Thin wires from a forklift's control card meet those of the power panel on a row of seven screw terminals. The row stands on a live aluminium block.

Origin: the row's centre on the block's top face; y runs along the row.
- Block: M4 threaded holes at y ±42.5
- Terminals: blind brass inserts for M3, 5.5 mm across and 5.7 mm long
- Each M3 screw holds up to two ring terminals, 0.8 mm thick each, under a spring washer 6.2 mm across and 0.8 mm thick; its head is 2.4 mm high
- Rings on neighbouring terminals must not touch if they twist
- Peaks of 200 V between terminals and block
- A wire or hand may pull on a terminal with 200 N
- The block stays below 125 °C
- Screwdriver from above
- Room: x -9 to 15, y ±54
- 1,500 a year

Seven insulated threads on a hot, live block suggest one phenolic moulding, pressed round its brass inserts. Phenolic keeps its shape at the block's temperature.

The base is 14 x 96 mm and 7.5 mm high. Under each 5.7 mm insert, 1.8 mm of phenolic remains above the block. Over the surface, the way from an insert to the block is about 4 mm across and 7.5 mm down.

The terminals are 9.5 mm apart, with ribs 1.8 mm thick between them and at both ends. That leaves 7.7 mm for the 6.2 mm washer. The ribs rise 5 mm. Two rings, washer and head stack up to 4.8 mm, so even a full terminal stays below the rib's top and a twisted ring meets the rib first.

Two 4.5 mm holes, 85 mm apart, take the M4 screws. A 200 N upward pull at the middle bends the strip between them: 200 x 85 / 4 / 88 mm³ = 48 MPa, which has to be tested.

The model, in OpenSCAD:

```openscad
// Barrier strip.

$fn = 96;

CLEAR_M4 = 4.5;
DRAFT = 1;
STRIP_W = 14;
STRIP_L = 96;
STRIP_R = 1.5;
STRIP_BASE = 7.5;
STRIP_H = 12.5;
POLES = 7;
POLE_PITCH = 9.5;
BARRIER_T = 1.8;
STRIP_FIX = 85;
INSERT_D = 5.5;
INSERT_L = 5.7;
POLE_Y = [for (k = [0 : POLES - 1]) (k - (POLES - 1) / 2) * POLE_PITCH];

eps = 0.01;

module base() {
    hull()
        for (x = [-1, 1], y = [-1, 1])
            translate([x * (STRIP_W / 2 - STRIP_R), y * (STRIP_L / 2 - STRIP_R), 0])
                cylinder(h = STRIP_BASE, r1 = STRIP_R, r2 = STRIP_R - STRIP_BASE * tan(DRAFT));
}

// Drafted wall, sunk into the base by eps
module barrier() {
    h = STRIP_H - STRIP_BASE;
    foot = [STRIP_W - 0.5, BARRIER_T] + 2 * eps * tan(DRAFT) * [1, 1];
    top = [STRIP_W - 0.5, BARRIER_T] - 2 * h * tan(DRAFT) * [1, 1];
    translate([0, 0, STRIP_BASE - eps])
        linear_extrude(height = h + eps, scale = [top[0] / foot[0], top[1] / foot[1]])
            square(foot, center = true);
}

// Fixing hole, widening upwards
module fixing_hole() {
    translate([0, 0, -eps])
        cylinder(h = STRIP_BASE + 2 * eps,
                 r1 = CLEAR_M4 / 2 - eps * tan(DRAFT),
                 r2 = CLEAR_M4 / 2 + (STRIP_BASE + eps) * tan(DRAFT));
}

difference() {
    union() {
        base();
        for (k = [0 : POLES])
            translate([0, (k - POLES / 2) * POLE_PITCH, 0])
                barrier();
    }
    for (y = POLE_Y)
        translate([0, y, STRIP_BASE - INSERT_L])
            cylinder(h = INSERT_L + eps, d = INSERT_D);
    for (y = [-1, 1])
        translate([0, y * STRIP_FIX / 2, 0])
            fixing_hole();
}
```
